- Two upright steel plates, 6 mm thick, form the sides of a jib's head. This part holds them parallel, 110 mm apart between inner faces, well above their bolted foot.
- At each end the plate has a 10.5 mm hole for an M10 × 25 bolt with a 2.5 mm washer. Both holes are on one axis.
- Tightening pulls each bolt with up to 20 kN, which presses the plate on the part's end.
- The boom's main moment doesn't pass through it.
- Room: 14.5 mm around the axis. The air hose's guide wire, 3 mm thick, crosses under the front one of the two bars, its middle 16 mm below the bar's axis.
- Indoors, behind sheet covers.
- Two per head, 120 a year.

The length is the function: 110 mm between two square end faces. Facing bright round bar in the lathe gives that and the 0.5 mm chamfers, and the drawn outside needs no cutting.

An M10 × 25 bolt, less 2.5 mm of washer and 6 mm of plate, enters 16.5 mm. Each end is tapped for 17 mm of screw, with run-out beyond, so the bolt clamps before it bottoms.

Diameter follows from clamping. A 20 mm bar meets the plate on a ring from 10.5 to 19 mm, 197 mm². At 20 kN that is 102 MPa, well under the 235 MPa of plain S235. The 10 mm radius leaves 4.5 mm to the guide wire. Zinc plating protects it, since nobody will repaint it behind the covers.

The model, in OpenSCAD:

```openscad
// Tie bar.

$fn = 96;

HEAD_INSIDE = 110;
TIE_D = 20;
EDGE = 0.5;

// M10 thread
MAJOR = 10;
PITCH = 1.5;
CORE = 8.5;
REACH = 17;

eps = 0.5;

// A shaft along z with both ends chamfered.
module shaft(d, length, edge = EDGE) {
    rotate_extrude()
        polygon([
            [0, 0],
            [d / 2 - edge, 0],
            [d / 2, edge],
            [d / 2, length - edge],
            [d / 2 - edge, length],
            [0, length]
        ]);
}

// A tapped hole up along z for a screw that goes in by reach.
module tapped(major, pitch, core, reach) {
    run_out = ceil(16 * pitch) / 10;
    tap_depth = reach + run_out;
    depth = reach + 2 * run_out; // that of the full core diameter

    rotate_extrude()
        polygon([
            [0, -eps],
            [major / 2, -eps],
            [major / 2, tap_depth],
            [core / 2, tap_depth],
            [core / 2, depth],
            [0, depth + 0.3 * core]
        ]);
}

difference() {
    shaft(TIE_D, HEAD_INSIDE);

    translate([0, 0, HEAD_INSIDE])
        rotate([180, 0, 0])
            tapped(MAJOR, PITCH, CORE, REACH);

    tapped(MAJOR, PITCH, CORE, REACH);
}
```
